Two of these, back to back on one hub, form the front idler wheel of a rubber track. Distances are from the wheel's middle plane.

1. The track's inner face runs at a radius of 91 mm.
2. Its guide teeth pass between the two pieces. They reach 29 mm to each side and 30 mm in from the running surface.
3. The steel hub has a 54 mm seat that starts at a shoulder 40 mm out. The joint is permanent.
4. Fork cheeks stand 64 mm out.
5. Each piece carries half of 4.3 kN of track tension, and up to 1 kN sideways from the teeth when the machine works across a slope.
6. Grit, mud and water are constant.

The yearly need is 1,200.

At 1,200 a year a drawing tool pays its way, and a drawn cup gives tread and web in one piece. The blank is 3 mm DC01, which draws well. It is about 215 mm across for a 182 mm cup, a mild ratio of 1.2.

The web's inner face sits 32 mm from the wheel's middle, 3 mm clear of the teeth. The tread is 24 mm wide and ends at 56 mm, inside the fork. The 6 mm inner bend suits the draw.

The side load is the hard case: 1 kN near the tread tries to rock the web about its weld. So the web is dished 8 mm outward between radii of 44 and 32 mm. This cone is stiffer than a flat ring, and it brings the web to the hub's shoulder at 40 mm. It ends well inside the teeth's reach. The 54.3 mm hole slips over the seat for welding.

The part in CadQuery (millimetres):

```python
"""Idler rim. z = 0 is the web's inner face, 32 mm from the wheel's middle plane; z points outward, toward the fork cheek."""

from math import atan2, tan
import cadquery as cq

IDLER_R = 91
RIM_T = 3
RIM_W = 24
RIM_BEND = 6
RIM_DISH, DISH_R = 8, (32, 44)  # a cone round the hub stiffens the web against the guide teeth's side load
HUB_SEAT = 54

RIM_HOLE = HUB_SEAT + 0.3
radius = IDLER_R

# the upper face's corners sit further out, so that the cone keeps the sheet's thickness
shift = RIM_T * tan(atan2(RIM_DISH, DISH_R[1] - DISH_R[0]) / 2)


def bends(*heights):
    """Picks the bend edges at the given heights, leaving out the rim of the hub hole."""
    return lambda e: e.radius() > RIM_HOLE / 2 + 1 and any(abs(e.Center().z - z) < 1e-3 for z in heights)


rim = (
    cq.Workplane("XZ")
    .polyline([
        (RIM_HOLE / 2, RIM_DISH),
        (DISH_R[0], RIM_DISH),
        (DISH_R[1], 0),
        (radius, 0),
        (radius, RIM_W),
        (radius - RIM_T, RIM_W),
        (radius - RIM_T, RIM_T),
        (DISH_R[1] + shift, RIM_T),
        (DISH_R[0] + shift, RIM_DISH + RIM_T),
        (RIM_HOLE / 2, RIM_DISH + RIM_T),
    ])
    .close()
    .revolve(360, (0, 0), (0, 1))
)

# inside of the bends, then the outside
rim = rim.edges("%CIRCLE").filter(bends(RIM_T, RIM_DISH)).fillet(RIM_BEND)
rim = rim.edges("%CIRCLE").filter(bends(0, RIM_DISH + RIM_T)).fillet(RIM_BEND + RIM_T)

result = rim
```
